Design the second reduction gear of a servo. Its pin stands on a plastic hood that covers the motor pinion, so the gear has to reach over that hood. Heights count from the underside of its wheel, in mm.
- The fixed, hardened pin is Ø2. It leaves the hood at 5.4 and enters the cover at 12.9.
- The hood is Ø7.6 up to 1.9, with its centre 1.2 off the pin's axis. From there to 5.4 it is Ø5.5 round the pin.
- The driving pinion is bronze, 13.5 away: 11 teeth, module 0.5, 20°, shifted +0.35, from −0.5 to 2.1. The ratio is 43:11.
- The driven wheel stands on the same axis as that pinion: 43 teeth, module 0.5, shifted −0.35, from 9.3 to 12.5. The ratio is again 43:11.
- Between them, up to 9.3, a pinion Ø8.8 turns on that axis.
- Stall torque is 0.29 N m; speed 650 rpm, greased.

The wheel has to mesh low and the pinion high, with the hood between them, so I join the two by a bell. It is 14 mm outside and 11.4 mm inside, which clears the hood by about 0.7 mm. Its 1.8 mm roof carries the pinion.

At stall the pinion's teeth take 0.29 / 0.00275 = 105 N, which calls for steel. Bell, wheel and pinion are one piece of 42CrMo4, injection moulded with all teeth and hardened through. Cutting this shape from bar would waste most of the metal.

The bore runs on the pin for 7.2 mm, as a short hub hangs from the roof to 0.1 mm above the hood. It is reamed to 2.03 mm before hardening, since the quench may close it by 0.01 mm. The lower end of the hub and a collar on top take the thrust. The pinion starts 0.5 mm below the driven wheel, so the bell's roof can't rub on it.

CAD program (CadQuery, mm):

```python
"""Second wheel."""

import math
import cadquery as cq


class Stage:
    def __init__(self, module, pinion, wheel, face, backlash):
        self.module = module
        self.pinion = pinion
        self.wheel = wheel
        self.face = face
        self.backlash = backlash


DRAFT = 0.6
FLOOR_R = 0.5
SECOND = Stage(0.5, 11, 43, 2, 0.04)
THIRD = Stage(0.5, 11, 43, 3.2, 0.02)
PRESSURE_ANGLE = 20
SHIFT, ROOT_R = 0.35, 0.3  # in modules; pinions are shifted out and wheels in
SECOND_Z = 35.5
THIRD_Z = 44.8
OUTER_PIN_PLAY = 0.03  # this bore is too small to grind, and the quench closes it by up to 0.01
COLLAR = 0.2
END_FLOAT = 0.1
COLLAR_D = 4.2
BELL_D, BELL_BORE, BELL_WEB, BELL_TOP = 14, 11.4, 1.8, 44.3  # the tall hub of the second wheel covers the hood
TRAIN_TOP = THIRD_Z + THIRD.face
OUTER_PIN_D = 2
HOOD_TOP = 40.9


def level(z):
    return cq.Workplane("XY", origin=(0, 0, z))


def drafted(diameter, height, end_r):
    """A round boss that narrows by the draft angle as it rises; end_r rounds its far edge."""
    return level(0).circle(diameter / 2).extrude(height, taper=DRAFT).faces(">Z").edges().fillet(end_r)


def tip_diameter(module, count, shift):
    return module * (count + 2 + 2 * shift)


def polar(radius, angle):
    return radius * math.cos(angle), radius * math.sin(angle)


def gear_plan(z, module, count, shift, backlash):
    """Involute teeth, one of them on +X."""
    angle = math.radians(PRESSURE_ANGLE)
    base = module * count / 2 * math.cos(angle)
    tip = tip_diameter(module, count, shift) / 2
    root = module * (count - 2.5 + 2 * shift) / 2

    def half(radius):
        """Half the angle that a tooth spans at this radius."""
        roll = math.acos(min(base / radius, 1))
        return (math.pi / 2 + 2 * shift * math.tan(angle) - backlash / module) / count + math.tan(angle) - angle - math.tan(roll) + roll

    # the root fillet runs from the radial foot of the tooth to the root circle
    root_r = ROOT_R * module
    foot = math.sqrt((root + root_r) ** 2 - root_r**2)
    root_half = half(base) + math.asin(root_r / (root + root_r))
    middle = (base + tip) / 2
    pitch = 2 * math.pi / count

    plan = level(z).moveTo(*polar(foot, -half(base)))
    for i in range(count):
        a = i * pitch
        plan = (
            plan.lineTo(*polar(base, a - half(base)))
            .threePointArc(polar(middle, a - half(middle)), polar(tip, a - half(tip)))
            .threePointArc(polar(tip, a), polar(tip, a + half(tip)))
            .threePointArc(polar(middle, a + half(middle)), polar(base, a + half(base)))
            .lineTo(*polar(foot, a + half(base)))
            .tangentArcPoint(polar(root, a + root_half), relative=False)
            .threePointArc(polar(root, a + pitch / 2), polar(root, a + pitch - root_half))
            .tangentArcPoint(polar(foot, a + pitch - half(base)), relative=False)
        )
    return plan.close()


def wheel(z, stage, height):
    return gear_plan(z, stage.module, stage.wheel, -SHIFT, stage.backlash).extrude(height)


def pinion(z, stage, height):
    """A tooth gap lies on +X."""
    teeth = gear_plan(z, stage.module, stage.pinion, SHIFT, stage.backlash).extrude(height)
    return teeth.rotate((0, 0, 0), (0, 0, 1), 180 / stage.pinion)


BELL_H, SECOND_HUB_LOW, SECOND_L = BELL_TOP - SECOND_Z, HOOD_TOP + END_FLOAT - SECOND_Z, TRAIN_TOP - SECOND_Z


def second_blank():
    """Wheel, tall hub and pinion, without the bore."""
    hub = (
        level(BELL_H - BELL_WEB)
        .workplane(invert=True)
        .circle(COLLAR_D / 2)
        .extrude(BELL_H - BELL_WEB - SECOND_HUB_LOW, taper=DRAFT)
    )
    return (
        wheel(0, SECOND, SECOND.face)
        .union(drafted(BELL_D, BELL_H, FLOOR_R))
        .cut(drafted(BELL_BORE, BELL_H - BELL_WEB, FLOOR_R))
        .union(hub)
        .union(pinion(BELL_H, THIRD, SECOND_L - BELL_H))
        .union(level(SECOND_L).circle(COLLAR_D / 2).extrude(COLLAR))
    )


bore = level(0).circle((OUTER_PIN_D + OUTER_PIN_PLAY) / 2).extrude(SECOND_L + COLLAR)

result = second_blank().cut(bore)
```
